- This ring closes the top of a robot's pedestal and carries the waist reducer, and with it the whole arm.
- Heights are from the reducer's seat, angles anticlockwise from the base's front, seen from above.
- Below: a steel tube, Ø508 with a 12 mm wall, whose top edge is at −25.
- Above: the reducer, with a Ø360 pilot that reaches down 15 and a Ø420 flange. Sixteen M12 screws on Ø392, the first at 11.25°, reach 20 past the flange.
- Beside the flange: a stop block centred at 250°, with its foot at −2. It has four M12 at radius 229, at ±2.5° and ±7.5° from its middle, and two Ø16 dowels at ±12.5°; all reach 20 down.
- A zeroing gauge needs a Ø4 hole in the rim at 150°, at −15.
- Loads: 15,200 N m tilting when the arm runs into its stop, 7,800 N m about the axis, and 66 kN on the block in a crash.
- The shop's mill takes ring and tube together, but no whole pedestal. 40 a year.

Tilting puts about 4 × 15,200 / (16 × 0.392) = 9.7 kN on the worst reducer screw, which M12 carries easily. What matters is a flat, square seat after welding.

The ring is turned from a rolled S235 ring, 35 mm high. A Ø483 spigot drops 10 mm into the tube. The Ø496 body above it leaves 6 mm of the tube's edge free for the weld. The reducer sits on a Ø424 pad that stands 2 mm proud, so only the pad and the Ø360.15 bore are skimmed after welding and stress relief. Four sunk through holes on Ø392 hold the piece for that cut, and the flange then covers them.

The height leaves room for M12 threads 23 deep in blind holes. The Ø16 dowel holes are reamed through block and ring together, so that both dowels share the blow.

The model, in build123d:

```python
"""Pedestal ring. z runs up from the floor under the pedestal, so the reducer's seat is at z = 165; x points to the base's front."""

import math
from dataclasses import dataclass, field, replace
from build123d import *

X, Y, Z = Vector(1, 0, 0), Vector(0, 1, 0), Vector(0, 0, 1)
METRIC = {3: (0.5, 3.4, 5.5, 6.5, 2.5), 4: (0.7, 4.5, 7, 8, 3), 5: (0.8, 5.5, 8.5, 10, 4), 6: (1, 6.6, 10, 11, 5),
          8: (1.25, 9, 13, 15, 6), 10: (1.5, 11, 16, 18, 8), 12: (1.75, 13.5, 18, 20, 10)}
DRILL_POINT = math.tan(math.radians(31))  # height of a 118 degree point for each mm of radius
SEAT_PLAY = 0.15  # between a reducer's pilot and its seat


@dataclass(frozen=True)
class Bore:
    """A drilled hole that starts at a point and runs along way; tapped if it has a thread, blind if it has a point."""
    at: Vector
    way: Vector
    d: float
    depth: float
    blind: bool = False
    thread: float = 0
    pitch: float = 0
    thread_depth: float = 0
    sink: float = 0  # counterbore
    sink_depth: float = 0
    cone: float = 0  # countersink
    reamed: bool = False

    def solid(self, lead=0):
        mouth = self.cone or self.sink or self.thread or self.d
        step = self.sink_depth or self.thread_depth
        side = [(-lead, 0), (-lead, mouth / 2)]
        if self.cone:
            side += [(0, mouth / 2)] * bool(lead) + [((mouth - self.d) / 2, self.d / 2)]
        elif 0 < step < self.depth:
            side += [(step, mouth / 2), (step, self.d / 2)]
        r = side[-1][1]
        side += [(self.depth, r), (self.depth + self.blind * r * DRILL_POINT, 0)]
        shape = Solid.revolve(Face(Wire.make_polygon([(r, 0, t) for t, r in side])), 360, Axis.Z)
        return Plane(self.at, z_dir=self.way).location * shape


def tapped(at, way, m, depth, through=False, pitch=None):
    pitch = pitch or METRIC[m][0]
    core = round(m - pitch + 0.01, 1)
    return Bore(Vector(at), way, core, depth + (0 if through else round(3 * pitch)), not through, m, pitch, depth)


@dataclass(frozen=True)
class Bolts:
    """Screws M m x length that cross a joint face at spots, along way.

    grip: from the head to that face; sunk: how deep the head's seat lies; washer: bore, outside and thickness of the one under the head.
    """
    m: int
    length: int
    spots: list
    way: Vector
    grip: float
    sunk: float = 0
    washer: tuple = ()

    def clear(self, gap=0):
        """The holes of the clamped piece, which ends gap short of the joint face."""
        d, through = METRIC[self.m][1], self.grip + self.sunk
        sink, depth = (self.washer[1] + 1, self.sunk + self.washer[2]) if self.washer else (METRIC[self.m][3], self.sunk)
        counterbore = {"sink": sink, "sink_depth": depth} if self.sunk else {}
        return [Bore(Vector(p) - self.way * through, self.way, d, through - gap, **counterbore) for p in self.spots]

    def tapped(self, through=0):
        depth = through or math.ceil(self.length - self.grip + 1.5 * METRIC[self.m][0])
        return [tapped(p, self.way, self.m, depth, bool(through)) for p in self.spots]

    def seats(self):
        return [Plane(Vector(p) - self.way * self.grip, z_dir=-self.way).location for p in self.spots]

    def on(self, plane):
        """The same screws where the piece that they hold stands on plane."""
        return replace(self, spots=[plane.from_local_coords(Vector(p)) for p in self.spots], way=plane.from_local_coords(self.way) - plane.origin)

    def repeated(self, shifts):
        return replace(self, spots=[Vector(s) + p for s in shifts for p in self.spots])


def polar(axis, r, angle, station):
    """A point at radius r about axis; about Y, angles run from x toward z."""
    u, v = (X, Y) if axis is Z else (X, Z) if axis is Y else (Y, Z)
    return axis * station + u * r * math.cos(math.radians(angle)) + v * r * math.sin(math.radians(angle))


def circle_of(axis, d, count, station, first=0):
    return [polar(axis, d / 2, first + 360 * k / count, station) for k in range(count)]


def zero_hole(axis, d, angle, station):
    """A radial hole in a link of diameter d. With the axis at zero, a two-pin gauge enters it and its fellow across the joint"""
    return Bore(polar(axis, d / 2, angle, station), -polar(axis, 1, angle, 0), 4, 4, blind=True)


def clamping_holes(spots, way, depth):
    """Through holes with sunk mouths for the screws that hold a ring while its seat is skimmed; the mating face covers them"""
    return [hole for p in spots for hole in (Bore(p, way, METRIC[6][1], depth), Bore(p, way, 15, 8, blind=True))]


@dataclass(frozen=True)
class Round:
    """A turned shape. outside and inside list (diameter, from, to) along axis; edges names the chamfers that differ from edge."""
    axis: Vector
    outside: list
    inside: list = field(default_factory=list)
    edge: float = 0.5
    edges: dict = field(default_factory=dict)

    def grooves(self):
        return [b for a, b, c in zip(self.outside, self.outside[1:], self.outside[2:]) if a[0] == c[0] > b[0] and b[2] - b[1] < 7]

    def corners(self):
        """The half section along the outside and back along the inside, as station, radius, chamfer and the ways to its two neighbours."""
        start, end = self.outside[0][1], self.outside[-1][2]
        bores = self.inside or [(0, start, end)]
        bores = [(0, start, bores[0][1])] * (bores[0][1] > start) + bores + [(0, bores[-1][2], end)] * (bores[-1][2] < end)
        points = [(t, d / 2) for d, *span in self.outside for t in span] + [(t, d / 2) for d, *span in bores for t in span][::-1]
        sharp = [t for _, *span in self.grooves() for t in span]
        for k, (t, r) in enumerate(points):
            back, on = Vector(points[k - 1]) - Vector(t, r), Vector(points[(k + 1) % len(points)]) - Vector(t, r)
            size = self.edges.get((2 * r, t), min(self.edge, 0.4 * back.length, 0.4 * on.length))
            broken = r and size >= 0.2 and back.cross(on).Z > 0 and (t not in sharp or k >= 2 * len(self.outside))
            yield t, r, size if broken else 0, (back, on)

    def outline(self):
        """The half section with its chamfers, as (station, radius)."""
        points = []
        for t, r, size, ways in self.corners():
            points += [(round(t + size * v.X, 3), round(r + size * v.Y, 3)) for v in map(Vector.normalized, ways)] if size else [(t, r)]
        return points

    def solid(self):
        section = Face(Wire.make_polygon([polar(self.axis, r, 45, t) for t, r in self.outline()]))
        return Solid.revolve(section, 360, Axis((0, 0, 0), self.axis))


def drill(holes, lead=0):
    """Cuts holes in the part that is being built; lead: how far before its start a hole on a curved face is cleared."""
    add([hole.solid(lead) for hole in holes], mode=Mode.SUBTRACT)


def chord_angle(length, r):
    return 2 * math.degrees(math.asin(length / 2 / r))


@dataclass(frozen=True)
class Stop:
    """A hard stop: a sector of a ring on z = 0, half degrees to each side of x. Its ends stand square to a buffer that spans gap degrees at radius r."""
    inner: float
    outer: float
    thickness: float
    r: float
    half: float
    gap: float

    def outline(self):
        ends = [[polar(Z, self.r, side * self.half, 0) + polar(Z, reach, side * (self.half + self.gap / 2), 0) for reach in (-self.thickness, self.thickness)] for side in (-1, 1)]
        with BuildSketch() as outline:
            Circle(self.outer)
            Circle(self.inner, mode=Mode.SUBTRACT)
            Polygon(*ends[0], X * 2 * self.outer, *ends[1][::-1], align=None, mode=Mode.INTERSECT)
        return outline.sketch

    def buffer_holes(self, side, z, from_faces=False):
        """The hole for a buffer's pin in one end, and the thread for the set screw that holds the pin: from the rim, or one from each face."""
        end, out = polar(Z, self.r, side * self.half, z), polar(Z, 1, side * (self.half + self.gap / 2), 0)
        way, (*_, pin, length) = Z.cross(out) * -side, CRUSH_BUFFER
        on_pin = end + way * length / 2
        walls = [(Z, self.thickness - z), (-Z, z)] if from_faces else [(out, math.sqrt(self.outer**2 - on_pin.dot(way) ** 2) - on_pin.dot(out))]
        return [Bore(end, way, pin + 0.2, length + 2, blind=True), *(tapped(on_pin + up * (wall + 1), -up, BUFFER_SCREW[0], round(wall - pin / 4), True) for up, wall in walls)]


CRUSH_BUFFER, BUFFER_SCREW = (32, 90, 10, 16), (6, 8)  # diameter, height, pin, its length; the set screw that holds the pin
PEDESTAL_D, PEDESTAL_WALL, PEDESTAL_TUBE_TOP, PEDESTAL_TOP = 508, 12, 140, 165
WAIST_PILOT, WAIST_FLANGE_D, WAIST_FLANGE_TOP = 360, 420, 205  # hollow cycloidal reducer
RING_FOOT = PEDESTAL_TUBE_TOP - 10  # its spigot stands in the tube
RING_D, RING_LAND, RING_PAD_D = 496, PEDESTAL_TOP - 2, WAIST_FLANGE_D + 4  # the reducer sits on a raised pad
PEDESTAL_RING = Round(Z, [(PEDESTAL_D - 2 * PEDESTAL_WALL - 1, RING_FOOT, PEDESTAL_TUBE_TOP), (RING_D, PEDESTAL_TUBE_TOP, RING_LAND), (RING_PAD_D, RING_LAND, PEDESTAL_TOP)],
                      [(WAIST_PILOT + SEAT_PLAY, RING_FOOT, PEDESTAL_TOP)], 1, {(RING_D, RING_LAND): 4})
RING_CLAMPING = clamping_holes(circle_of(Z, 392, 4, PEDESTAL_TOP, 45), -Z, PEDESTAL_TOP - RING_FOOT)
WAIST_ZERO = 150
RING_ZERO = zero_hole(Z, RING_D, WAIST_ZERO, 150)
WAIST_CASE_BOLTS = Bolts(12, 60, circle_of(Z, 392, 16, PEDESTAL_TOP, 11.25), -Z, WAIST_FLANGE_TOP - PEDESTAL_TOP)
STOP_R = 234.5
STOP_ANGLE = 250
STOP_BLOCK = Stop(213, 252, 40, STOP_R, 21, chord_angle(CRUSH_BUFFER[1], STOP_R))
STOP_BOLTS = Bolts(12, 60, [polar(Z, 229, a, 0) for a in (-7.5, -2.5, 2.5, 7.5)], -Z, STOP_BLOCK.thickness)
STOP_DOWEL, STOP_DOWELS = (16, 60), [polar(Z, 229, a, 0) for a in (-12.5, 12.5)]
STOP_SEAT = Plane(Z * RING_LAND, x_dir=polar(Z, 1, STOP_ANGLE, 0), z_dir=Z)
PEDESTAL_RING_HOLES = [*WAIST_CASE_BOLTS.tapped(), *STOP_BOLTS.on(STOP_SEAT).tapped(), RING_ZERO,
                       *(Bore(STOP_SEAT.from_local_coords(p), -Z, STOP_DOWEL[0], STOP_DOWEL[1] - STOP_BLOCK.thickness + 2, blind=True, reamed=True) for p in STOP_DOWELS)]


def mouth(hole, toward=None):
    """Stands a part on the mouth of the hole that it is screwed into."""
    return Plane(hole.at, x_dir=toward, z_dir=-hole.way).location


shape = PEDESTAL_RING
holes = RING_CLAMPING + PEDESTAL_RING_HOLES
keyways = ()

with BuildPart() as piece:
    add(shape.solid())
    if holes:
        drill(holes)
    for key in keyways:
        add(key.slot(), mode=Mode.SUBTRACT)

result = piece.part
```
